A circuit board with red lights forms the robot's face, behind a dark visor. Your bracket holds it upright in the head. One per robot, 200 a year.

Origin: between two M5 screws, 46 apart from left to right, on top of the 36 mm deep strip where your part stands. The strip's sides rise at ±86.
- The board is 120 wide and 104 high, and weighs under 100 g. Its centre is 77 up, and its back must stand 70 ahead of the screws.
- It has four holes for M3: ±28 from the middle, 57 and 93 up. They are to be used with 10 mm press-in standoffs, which are flush with the rear of the sheet and need a 4.2 mm hole.
- The board's plug sits on its back, near one edge, 57 up. Pulling it takes up to 20 N rearward.
- Cables come up 18 mm or more behind the screws; keep clear of them.

The board needs an upright face ahead of the screws, so the bracket is a plain angle in 2 mm 5052-H32, laser cut and bent once.

The standoffs start at the rear of the sheet and are 10 mm long. The upright's rear face therefore stands 60 mm ahead of the screws, which brings the board to 70. It is 103 mm high, 10 mm above the upper holes.

The bracket is 72 mm wide. This leaves 8 mm beyond the centres of the holes at ±28, and stays well inside the strip's sides. The foot ends 14 mm behind the screws, clear of the cables, and has two 5.5 mm holes.

The plug gives the only real load: 20 N at 57 mm is 1.1 N m. Across the foot's holes 61 mm of width remains, and the stress is about 28 MPa, so the sheet needs no ribs.

The model, in OpenSCAD:

```openscad
// Face bracket.

$fn = 96;

SPINE_Y = 24;  // line of the two M5 screws, in the robot's coordinates
HEAD_Z = 1375;
CLEAR = 5.5;  // M5
PILLAR_HOLE = 4.2;
BRACKET_T = 2;
BRACKET_W = 72;
YOKE_Z = 1300;
YOKE_SCREWS = 46;
FACE_Y = SPINE_Y - 60;
FACE_Z = HEAD_Z + 4;
FACE_HOLES = [for (x = [-28, 28], y = [-20, 16]) [x, y]];

y = FACE_Y - SPINE_Y;
z = FACE_Z - YOKE_Z - BRACKET_T;
eps = 0.1;

function arc(centre, r, from, to, steps = $fn / 4) =
    [for (i = [0 : steps])
        let (a = from + (to - from) * i / steps)
        centre + r * [cos(a), sin(a)]];

// The section of a wall: one face runs through the points, the other lies to its right; the corner has the inside radius.
module wall_section(top, corner, end, thick, radius) {
    centre = corner + [radius, radius];
    polygon(concat(
        [top, top - [thick, 0]],
        arc(centre, radius + thick, 180, 270),
        [end - [0, thick], end],
        arc(centre, radius, 270, 180)
    ));
}

difference() {
    rotate([90, 0, 90])
        linear_extrude(BRACKET_W, center = true)
            wall_section([y, z + 26], [y, BRACKET_T], [14, BRACKET_T], BRACKET_T, BRACKET_T);

    for (x = [-1, 1] * YOKE_SCREWS / 2)
        translate([x, 0, -eps])
            cylinder(d = CLEAR, h = BRACKET_T + 2 * eps);

    for (p = FACE_HOLES)
        translate([p[0], y + eps, z + p[1]])
            rotate([90, 0, 0])
                cylinder(d = PILLAR_HOLE, h = BRACKET_T + 2 * eps);
}
```
